The outer end of a multicopter boom is a thin tube with a metal plug bonded inside. Screws through the tube's sides back up the bond, and they need something firm to bear on. Design that outer piece.

From the tube's end, measured inward:
- The tube is an octagon 25 mm wide and 36 mm high, with 7 mm corner facets and a 1.5 mm wall.
- The plug's M3 threads are 7 mm in, on both sides, 8 mm above and below the axis.
- The next fitting on the tube begins 28.5 mm in.
- Motor plates pass 24 mm above and below the axis.

The rotors lift with 80 N, 36 mm outboard of the screws. The boom is handled a lot, so nothing should catch on hands or wires. We fit 900 a year, outdoors.

A countersunk head would leave nothing to catch, but an M3 countersink is 1.8 mm deep and the tube's wall only 1.5. A closed collar round the tube gives the heads their own metal and traps the wall between itself and the plug.

The collar is 30 by 41 mm outside, which makes its sides 2.4 mm thick. The countersinks stay inside that, with 0.6 mm of straight hole below. Its top is 20.5 mm from the axis and clears the motor plates by 3.5 mm.

At 14 mm long it puts the screws in its middle, with 3.6 mm of metal from each countersink to the end faces. The bore follows the tube with 0.1 mm of play a side and has a 0.4 mm lead-in, so it slides on without scraping the tube.

It is milled from 6061-T6 flat bar and anodised. The four side holes are made in a jig.

The outer edges of both end faces stand 2.5 mm proud of the tube, and left sharp they would catch. They have a 1 mm chamfer all round, which leaves 2.6 mm between each countersink and the chamfer.

CAD program (FreeCAD, mm):

```python
"""Tip collar. z = 0 is its middle, 7 mm in from the tube's end; z runs inward along the tube, so the lead-in goes on first, and y is up."""

import math
import FreeCAD as App
import Part
from FreeCAD import Vector

M3_CLEAR = 3.2
SINK_D = 6.8  # for ISO 10642 M3
SLIDE_PLAY = 0.1  # a side
LEAD_IN = 0.4
EDGE = 1  # chamfer round the outside of both ends, so that they don't catch
TUBE_W, TUBE_H, TUBE_FACET, TUBE_R = 25, 36, 7, 3
SLEEVE_W = 30
SLEEVE_H = 41
SLEEVE_FACET = 8
SLEEVE_R = 1.5
COLLAR_L = 14
COLLAR_SCREW_Z = 8
BOTH = (1, -1)


def mirrored(half):
    """An outline from its right half."""
    return [*half, *((-x, y) for x, y in reversed(half))]


def octagon_corners(w, h, facet):
    return mirrored([(w / 2 - facet, -h / 2), (w / 2, facet - h / 2), (w / 2, h / 2 - facet), (w / 2 - facet, h / 2)])


def grown_corners(w, h, facet, grow):
    return octagon_corners(w + 2 * grow, h + 2 * grow, facet + grow * (2 - math.sqrt(2)))


def tube_corners(grow=0.0):
    return grown_corners(TUBE_W, TUBE_H, TUBE_FACET, grow)


def prism(corners, radius):
    """A polygon with rounded corners, as long as the collar."""
    points = [Vector(x, y, -COLLAR_L / 2) for x, y in corners]
    solid = Part.Face(Part.makePolygon(points + points[:1])).extrude(Vector(0, 0, COLLAR_L))
    return solid.makeFillet(radius, [e for e in solid.Edges if abs(e.CenterOfMass.z) < 1e-4])


collar = prism(octagon_corners(SLEEVE_W, SLEEVE_H, SLEEVE_FACET), SLEEVE_R)
collar = collar.makeChamfer(EDGE, [e for e in collar.Edges if abs(abs(e.CenterOfMass.z) - COLLAR_L / 2) < 1e-4])
collar = collar.cut(prism(tube_corners(SLIDE_PLAY), TUBE_R))

top = max(collar.Faces, key=lambda f: f.CenterOfMass.z)
mouth = min(top.Wires, key=lambda w: w.BoundBox.XLength)
collar = collar.makeChamfer(LEAD_IN, mouth.Edges)

for i in BOTH:
    for j in BOTH:
        at = Vector(i * SLEEVE_W / 2, j * COLLAR_SCREW_Z, 0)
        inward = Vector(-i, 0, 0)
        hole = Part.makeCylinder(M3_CLEAR / 2, SLEEVE_W / 2, at, inward)
        sink = Part.makeCone(SINK_D / 2, M3_CLEAR / 2, (SINK_D - M3_CLEAR) / 2, at, inward)
        collar = collar.cut(hole.fuse(sink))

result = collar
Part.show(result)
```
